A roadster's chain runs in a closed case whose rear end must come off so that the wheel can be reached. That tail is a shallow box made of two halves; one design should serve for both. Distances run rearward from the crank axis along the chain, and sideways from the bicycle's mid-plane.

- Front case: ends at 472 mm; occupies 34.0 to 57.4 mm sideways. Its edge follows rounds of 120.7 mm radius at 0 and 68.7 mm at 518.8 mm, joined by tangents. The tail slides over it from behind.
- Frame end: flat face at 58.0 mm sideways.
- Freewheel neck: 41 mm, through the inner wall, its axis at 511 ± 8 mm.
- Fixing: 2.9 mm tapping screws at 463 mm, 30 mm above and below the centre line.
- A stay bolt's tapped hole, 15.4 mm ahead of the axle and 32.5 mm above, stays open.
- Rain; 200,000 a year.

Only 0.6 mm separates the front case from the frame end, so that sets the sheet: 0.61 mm DC01, which draws well. Each half is a pan 12.2 mm deep with 4 mm edge radii, an easy single draw. Two of them, rim to rim, are welded and painted.

The inside is 0.05 mm larger round its edge than the front case, and the tail starts at 455 mm, so it overlaps by 17 mm and sheds rain. The two 3.2 mm screw holes fall in this overlap.

Over a plain front case, the painted tail would bind. At about 0.05 mm a face, paint takes 0.1 mm round the edge, where there is 0.05 mm, and 0.2 mm between the front case and the frame end, where the sheet leaves nothing. The front case's designer is therefore asked to set its last 20 mm in by 0.5 mm all round. Under the paint, that leaves 0.45 mm round the edge and 0.3 mm beside the frame end, and the tail keeps its size. It depends on this step: without it, the tail doesn't go on.

A slot 44 mm wide runs in from the front edge, ending in a round centred at 518.8 mm. It clears the 41 mm neck by 1.5 mm a side throughout the axle's travel, and lets the tail slide on with the wheel in place.

The 7 mm hole for the stay bolt is needed only in the outer half. The inner one has it too, as the price of sharing a die.

The part in CadQuery (millimetres):

```python
"""Case tail half.

X runs rearward from the crank axis along the chain, Y up, Z from the wall's outer face toward the rim.
That face lies 58.0 mm from the mid-plane in the outer half, and 33.4 mm in the inner one, which is turned over about X.
"""

import cadquery as cq
from math import acos, asin, atan2, cos, degrees, pi, radians, sin, sqrt


def ray(length, angle):
    return cq.Vector(length * cos(radians(angle)), length * sin(radians(angle)))


def bearing(v):
    return degrees(atan2(v.y, v.x))


SKIN = 0.61
WHEEL_R, DROP, TOP_HEIGHT = 355, 55, 818
HEAD_ANGLE = 67.5  # the seat tube is parallel to the head
CHAIN_PITCH = 12.7
LINKS = 114
BIG_TEETH = 48
SMALL_TEETH = 18
FREE_LINKS = LINKS - (BIG_TEETH + SMALL_TEETH) / 2
CENTRES = CHAIN_PITCH / 4 * (FREE_LINKS + sqrt(FREE_LINKS**2 - 2 * ((BIG_TEETH - SMALL_TEETH) / pi) ** 2))
DRIVE_ANGLE = degrees(asin(DROP / CENTRES))
BRACKET_AT = cq.Vector(0, WHEEL_R - DROP)
REAR_AT = BRACKET_AT + ray(CENTRES, DRIVE_ANGLE)
SEAT_JOINT = (TOP_HEIGHT - BRACKET_AT.y) / sin(radians(HEAD_ANGLE))
SHELL_HALF = 34
EAR = cq.Vector(-6, -21)
END_Z = 58
AXLE_TRAVEL = 8
SEAT_BOLT = BRACKET_AT + ray(SEAT_JOINT + EAR.x, HEAD_ANGLE) + ray(EAR.y, HEAD_ANGLE + 90)
STRUT_ANGLE = bearing(SEAT_BOLT - REAR_AT)
STRUT_FOOT = 36
STRUT_EYE = ray(STRUT_FOOT, STRUT_ANGLE - DRIVE_ANGLE)
CASE_R = 120
TAIL_R = 68
TAIL_AT = CENTRES + AXLE_TRAVEL
TAIL_FROM = 455
CASE_EDGE = 4
LAP = SKIN + 0.05
TAIL_DEEP = (END_Z - SHELL_HALF + SKIN) / 2 - 0.08
TAIL_SCREWS = [(463, s * 30) for s in (1, -1)]
TAIL_HOLES = [((CENTRES + STRUT_EYE.x, STRUT_EYE.y), 7), *((at, 3.2) for at in TAIL_SCREWS)]


def case_form(lap, skin, deep):
    """A solid pan, its floor on XY: lap larger than the rounds CASE_R and TAIL_R, less skin all round."""
    ra, rb = CASE_R + lap - skin, TAIL_R + lap - skin
    lean = degrees(acos((ra - rb) / TAIL_AT))
    heel, toe = ray(ra, lean), ray(rb, lean)
    return (
        cq.Workplane("XY", origin=(0, 0, skin))
        .moveTo(heel.x, heel.y)
        .threePointArc((-ra, 0), (heel.x, -heel.y))
        .lineTo(TAIL_AT + toe.x, -toe.y)
        .threePointArc((TAIL_AT + rb, 0), (TAIL_AT + toe.x, toe.y))
        .close()
        .extrude(deep - skin)
        .faces("<Z")
        .edges()
        .fillet(CASE_EDGE - skin)
    )


rear = cq.Workplane("XY", origin=(TAIL_FROM, 0, 0)).box(200, 200, 50, centered=(False, True, True))
slot = (
    cq.Workplane("XY", origin=(TAIL_FROM, 0, 0))
    .slot2D(2 * (TAIL_AT - TAIL_FROM) + 44, 44)
    .extrude(SKIN)
)

result = (
    case_form(2 * LAP, 0, TAIL_DEEP)
    .cut(case_form(2 * LAP, SKIN, TAIL_DEEP))
    .intersect(rear)
    .cut(slot)
)
for at, d in TAIL_HOLES:
    result = result.cut(cq.Workplane("XY").pushPoints([at]).circle(d / 2).extrude(SKIN))
```
